The motor of a linear axis turns a belt pulley through this shaft. Positions are measured from the belt's middle.

- Pulley: 20 mm long, centred, bore 12 H7 with a 4 mm keyway. It transmits 2.2 N m.
- Two bearings with 12 mm bore, 6 mm wide, outer faces at ±19.5 mm. A loose 3.5 mm spacer, bore 12.1 mm, fills the gap between pulley and bearing on one side; the shaft itself must locate the other side.
- Only the inner rings may be touched, which are 15.8 mm across.
- Belt pull up to 385 N at the middle.
- Housing sides at ±22.5 mm. A clamp coupling needs at least 18 mm of 12 mm shaft beyond one of them. The other end may stand out up to 5 mm.
- Pieces are pushed on with a small press.
- Indoors; the ends stay bare.

The coupling and the bearings fix 12 mm, and strength does not argue: half the belt pull, 193 N, at 16.5 mm gives 3.2 N m, about 19 MPa in the full section before the keyway's notch. Stainless 303 turns easily and needs no coating on its bare ends.

One solid collar, 15 mm across and 3.5 mm long, locates everything. The pulley is pressed against one face and a bearing against the other. Undercuts of 11.6 mm on both sides let the grinding wheel run out.

Each fit has its own diameter: 12.02 mm under the pulley, 12.003 mm under the bearings, 11.99 mm at the ends for the coupling. The pulley's seat is 16 mm long, shorter than the pulley, so the key enters its groove before the press fit begins. The keyway is 4 x 16 mm and 2.5 mm deep. The long end stands 21.5 mm out of the housing, the other 3.5 mm.

CAD program (OpenSCAD, mm):

```openscad
// Drive shaft.

$fn = 96;

shaft_d = 12;
shaft_chamfer = 0.5;
seat_d = 12.003;  // j5 under the bearings
shaft_end_d = 11.99;  // h7 for the coupling
shaft_long = 44;  // from the middle
shaft_short = 26;
drive_centre_d = 1.5;
bearing_w = 6;
bearing_x = 19.5;  // outer face
key_b = 4;
key_l = 16;
key_shaft_depth = 2.5;
pulley_l = 20;
pulley_seat_d = 12.02;  // p6 in H7
pulley_seat_l = 16;  // shorter than the pulley, so that the key enters first
collar_d = 15;
collar_l = bearing_x - bearing_w - pulley_l / 2;
undercut_d = 11.6;  // run-out for the grinding wheel at each side of the collar
undercut_w = 1.3;

function rise(run, angle) = run * tan(angle);

// The pulley is pressed against one side of the collar and a bearing against the other;
// the second bearing stops on the spacer.
module shaft(low, high, centre_d) {
    r = shaft_end_d / 2;
    centre_depth = rise(centre_d / 2, 60);

    rotate_extrude()
        difference() {
            union() {
                translate([0, -bearing_x])
                    square([seat_d / 2, 2 * bearing_x]);
                // full length, with chamfered ends and centres
                polygon([
                    [0, -low + centre_depth],
                    [centre_d / 2, -low],
                    [r - shaft_chamfer, -low],
                    [r, -low + shaft_chamfer],
                    [r, high - shaft_chamfer],
                    [r - shaft_chamfer, high],
                    [centre_d / 2, high],
                    [0, high - centre_depth]
                ]);
                // the pulley's seat and the collar
                translate([0, pulley_l / 2 - pulley_seat_l])
                    square([pulley_seat_d / 2, pulley_seat_l]);
                translate([0, pulley_l / 2])
                    square([collar_d / 2, collar_l]);
            }
            // undercuts
            for (z = [pulley_l / 2 - undercut_w, pulley_l / 2 + collar_l])
                translate([undercut_d / 2, z])
                    square([collar_d - undercut_d, undercut_w]);
        }
}

module keyway() {
    translate([shaft_d / 2 - key_shaft_depth, 0, 0])
        rotate([90, 0, 90])
            linear_extrude(shaft_d)
                hull()
                    for (side = [-1, 1])
                        translate([0, side * (key_l - key_b) / 2])
                            circle(d = key_b);
}

difference() {
    shaft(shaft_short, shaft_long, drive_centre_d);
    keyway();
}
```
